A vacuum hose runs along the outside of a robot's upper arm and must be held at one point while the arm swings.

- Arm: a smooth aluminium tube, 110 mm across with a 3 mm wall, which must not be drilled.
- Hose: rubber, 25 mm across. Its axis should run parallel to the tube, 32 mm off its surface, as in the holders on the next link.
- The hose must be able to slide and twist a little as the elbow bends, but never jump out.
- Fitters carry cable ties 5 mm wide and 1.2 thick.
- The arm moves at up to 120°/s close to people, so corners should be rounded.
- 60 a year.

Since the tube can't be drilled, a cable tie holds the part. Its foot is a block 44 mm long and 26 wide, hollowed to the tube's 55 mm radius so that it sits without rocking. A slot 6 mm wide and 2.5 high runs across it, 2 mm above the tube, and the tie passes through there and round the arm.

The hose goes through a closed ring with a 25.6 mm bore. It can slide and turn in it, and unlike an open clip the ring can't let go. The wall is 4.2 mm and the ring only 14 mm long, so the hose may bend soon after it. The ring merges 3 mm into the block, which puts its axis 32 mm off the tube.

The ring stands out 49 mm from an arm that moves close to people, where square edges could hurt someone. So the block's four upright corners have a 3 mm radius, and the edges round its top and the ring's rims 2 mm. The mouths of the bore have 1 mm, so that they don't chafe the hose. The bore lies only 1.2 mm above the block, which leaves no room for a much larger radius there. A hollowed foot, a cross slot and a ring in one piece suit nylon powder printing, and 60 a year don't justify a mould.

CAD program (FreeCAD, mm):

```python
"""Upper hose holder. The arm tube's axis is z, and the hose lies towards +x."""

import FreeCAD as App
import Part
from FreeCAD import Vector

UPPER_TUBE_D = 110
HOSE_D = 25
HOSE_STAND = 32
HOLDER_L = 44
HOLDER_W = 26
HOLDER_H = 18
TIE_W = 5


def block(xs, ys, zs):
    return Part.makeBox(xs[1] - xs[0], ys[1] - ys[0], zs[1] - zs[0], Vector(xs[0], ys[0], zs[0]))


def rod(place, d, length):
    return Part.makeCylinder(d / 2, length, place)


def circles(shape, d):
    return [e for e in shape.Edges if isinstance(e.Curve, Part.Circle) and abs(e.Curve.Radius - d / 2) < 0.001]


tube_d = UPPER_TUBE_D

r = tube_d / 2
ring = rod(Vector(r + HOSE_STAND, 0, -7), HOSE_D + 9, 14)
ring = ring.cut(rod(Vector(r + HOSE_STAND, 0, -HOLDER_L), HOSE_D + 0.6, 2 * HOLDER_L))
ring = ring.makeFillet(1, circles(ring, HOSE_D + 0.6))  # the bore's mouths, for the hose
ring = ring.makeFillet(2, circles(ring, HOSE_D + 9))  # the outer rims

holder = block((r - 3, r + HOLDER_H), (-HOLDER_W / 2, HOLDER_W / 2), (-HOLDER_L / 2, HOLDER_L / 2))
holder = holder.makeFillet(3, [e for e in holder.Edges if e.BoundBox.XLength > 1])
top = [e for e in holder.Edges if e.CenterOfMass.x > r + HOLDER_H - 0.01]
holder = holder.makeFillet(2, top)  # round the block's top
holder = holder.fuse(ring).removeSplitter()
holder = holder.cut(rod(Vector(0, 0, -HOLDER_L), tube_d, 2 * HOLDER_L))
holder = holder.cut(block((r + 2, r + 4.5), (-HOLDER_W, HOLDER_W), (-TIE_W / 2 - 0.5, TIE_W / 2 + 0.5)))

result = holder.removeSplitter()
Part.show(result)
```
